This is the body of a small double-acting air cylinder that works a joint lock on a wearable arm support. Pressure is 0.5 MPa, 0.6 at most.

Datum: the rod axis, and the front face, which bears on the lock's block. A foot plate bears on the back, 40 mm behind. Two M3 screws run from foot to block at (across, up) = (10, -8.5) and (-10, 8.5).

From the front, a rod guide of 21 mm diameter and 8 mm length goes in first. Behind it works a piston for a 20 mm bore, 6 mm long. Its back face moves between 25 and 34 mm from the datum, and must stop at 34.

Both air fittings (M5, stud 4 mm) come from behind, through openings in the foot at (0, 0) and (-10, -8). The body lies in a channel 28.6 mm wide, from 12.2 mm below the axis to 12 above. 60 a year.

Both fittings must be at the back, yet one has to feed the front of the piston. That decides the layout: a rectangular body whose corners hold the two screws and an air passage.

It is milled from 6061-T6, 28 x 24 x 40 mm. The 21 mm guide seat and the 20 mm bore are cut in one set-up, so guide and piston share an axis. The bore's floor at 34 mm stops the piston, and leaves 6 mm for the central M5 port.

The second port, in the lower corner, feeds a 2.5 mm passage 28 mm long. A 2 mm way, drilled at 45° through the open mouth, joins it to the bore just behind the guide. No outside hole needs plugging. The piston's seal crosses the mouth of that way as it goes in, and a plain drilled mouth has a sharp 45° rear edge, which can cut the seal: so the mouth's whole edge is rounded by 0.2 mm before the piston is put in.

Pressure is no issue: 0.6 × 10 / 2 = 3 MPa in the 2 mm wall. The thin places are 0.9 mm between screw holes and guide seat (0.5 mm at the seat's chamfer), and 0.7 mm beside the corner port's tap drill.

CAD program (CadQuery, mm):

```python
"""Cylinder body."""

import math
import cadquery as cq

PITCH = {2: 0.4, 2.5: 0.45, 3: 0.5, 4: 0.7, 5: 0.8, 6: 1}
CLEAR = {2: 2.4, 2.5: 2.9, 3: 3.4, 4: 4.5, 5: 5.5}
NECK_X = -22
ROD_Z, CYLINDER_X, CYLINDER_Y, CYLINDER_H = 47.5, -62, 14, 24
CYLINDER_SCREWS = (10, 8.5)
CYLINDER_PORTS = ((-10, -8), (0, 0))
PISTON_D = 20
PISTON_X = (-52, -46)
GLAND_D = 21
GLAND_X = -30
PASSAGE_D = 2.5
CROSS_WAY_D = 2
RIM_R = 0.2
WEDGE_STROKE = 4
X = cq.Vector(1, 0, 0)
SIDES = (-1, 1)

ROD_SIDE = cq.Vector(0, *CYLINDER_PORTS[0])
CROSS_WAY_L, CROSS_WAY_X = 7, GLAND_X - 5
CROSS_WAY = cq.Plane(
    origin=(CROSS_WAY_X, ROD_SIDE.y, ROD_Z + ROD_SIDE.z),
    normal=X - ROD_SIDE.normalized(),
)  # drilled aslant through the bore's mouth


def drilled(spots, d, depth):
    """Holes from the back face, at (y, z) from the rod axis."""
    return (
        cq.Workplane("YZ", origin=(CYLINDER_X, 0, ROD_Z))
        .pushPoints(spots)
        .circle(d / 2)
        .extrude(depth)
    )


def on_rim(edge):
    c = edge.Center()
    return CROSS_WAY_X < c.x < GLAND_X - 0.5 and math.hypot(c.y, c.z - ROD_Z) < PISTON_D / 2 + 0.1


def make_cylinder_body():
    """Both ports are in its back; a passage in one corner leads to the rod side.

    The rod axis runs along x at y = 0, z = 47.5, and the front face is at x = -22. Across is +y (to the right, seen from the front), up is +z.
    """
    body = (
        cq.Workplane("YZ", origin=(CYLINDER_X, 0, ROD_Z))
        .rect(2 * CYLINDER_Y, CYLINDER_H)
        .extrude(NECK_X - CYLINDER_X)
        .edges("|X")
        .fillet(2)
    )

    bore_end = PISTON_X[0] - WEDGE_STROKE
    bore = (
        cq.Workplane("XZ", origin=(0, 0, ROD_Z))
        .polyline([
            (bore_end, 0),
            (bore_end, PISTON_D / 2),
            (GLAND_X - 0.25, PISTON_D / 2),
            (GLAND_X, PISTON_D / 2 + 0.25),
            (GLAND_X, GLAND_D / 2),
            (NECK_X - 0.4, GLAND_D / 2),
            (NECK_X, GLAND_D / 2 + 0.4),
            (NECK_X, 0),
        ])
        .close()
        .revolve(360, (0, 0, 0), (1, 0, 0))
    )
    screws = [(s * CYLINDER_SCREWS[0], -s * CYLINDER_SCREWS[1]) for s in SIDES]

    body = (
        body.cut(bore)
        .cut(drilled(screws, CLEAR[3], NECK_X - CYLINDER_X))
        .cut(drilled(CYLINDER_PORTS[1:], 5, bore_end - CYLINDER_X))
        # A blind thread, and the tap drill's hole beyond it
        .cut(drilled(CYLINDER_PORTS[:1], 5, 5.5))
        .cut(drilled(CYLINDER_PORTS[:1], 5 - PITCH[5], 5.5 + 2.5 * PITCH[5]))
        .cut(drilled(CYLINDER_PORTS[:1], PASSAGE_D, CROSS_WAY_X + 1 - CYLINDER_X))
        .cut(cq.Workplane(CROSS_WAY).circle(CROSS_WAY_D / 2).extrude(CROSS_WAY_L))
    )
    # The piston's seal crosses the way's mouth in the bore as it goes in, so its rim is rounded
    return body.edges().filter(on_rim).fillet(RIM_R)


result = make_cylinder_body()
```
